A prosthetic thumb swings on a steel shaft that a small gearmotor turns. Grip loads must not reach the gearmotor, so the shaft needs a bearing right in front of it.

- Housing: an aluminium bore of 12 mm, 8.5 mm long, shared with the gearmotor, which needs at least 5.5 mm of it.
- Shaft: 6.97 mm, nickel-plated alloy steel; it ends 0.2 mm short of the gearmotor, with a 0.3 mm chamfer.
- Load: 573 N across the axis when someone pushes the stretched thumb with 100 N; far less in normal use.
- Motion: 120° back and forth at 80°/s.
- No regular oiling; dry rooms.
- 3 a year.

The load is high, but the motion is slow: 80°/s on a 3.5 mm radius is 5 mm/s. A plain bush suits that, and 2.5 mm between shaft and housing leaves little room for a ball bearing of that strength.

The bush is 2.5 mm long, which leaves the gearmotor 6 mm of the bore. Its 0.3 mm lead-in, the shaft's chamfer and the 0.2 mm gap leave 1.7 mm that bears. The worst push gives 573 / (7 x 1.7) = 48 MPa, which greased phosphor bronze carries at this speed, as such a push is rare. The grease goes in once, with the shaft.

It is turned in one setting, so that bore and outside run true to each other. The outside is 12.03 mm for a press fit, with a 0.3 mm chamfer to start it. The bore is reamed to 7 mm and has a lead-in at one end for the shaft. The press fit closes it by about 0.01 mm, which leaves the shaft 0.02 mm of play.

The model, in CadQuery:

```python
"""Collar bush. The thumb shaft's second bearing: it keeps the grip's load off the gearhead, which shares its bore in the collar."""

import cadquery as cq

LEAD_IN = 0.3
TIGHT = 0.02
COUPLING_D = 7
COLLAR_BUSH_L = 2.5
M4_D = 12

bush = (
    cq.Workplane("XY")
    .circle((M4_D + 1.5 * TIGHT) / 2)
    .extrude(COLLAR_BUSH_L)
    .faces(">Z")
    .edges()
    .chamfer(LEAD_IN)
    .faces(">Z")
    .workplane()
    .hole(COUPLING_D)
    .faces("<Z")
    .edges(cq.selectors.RadiusNthSelector(0))
    .chamfer(LEAD_IN)
)

result = bush
```
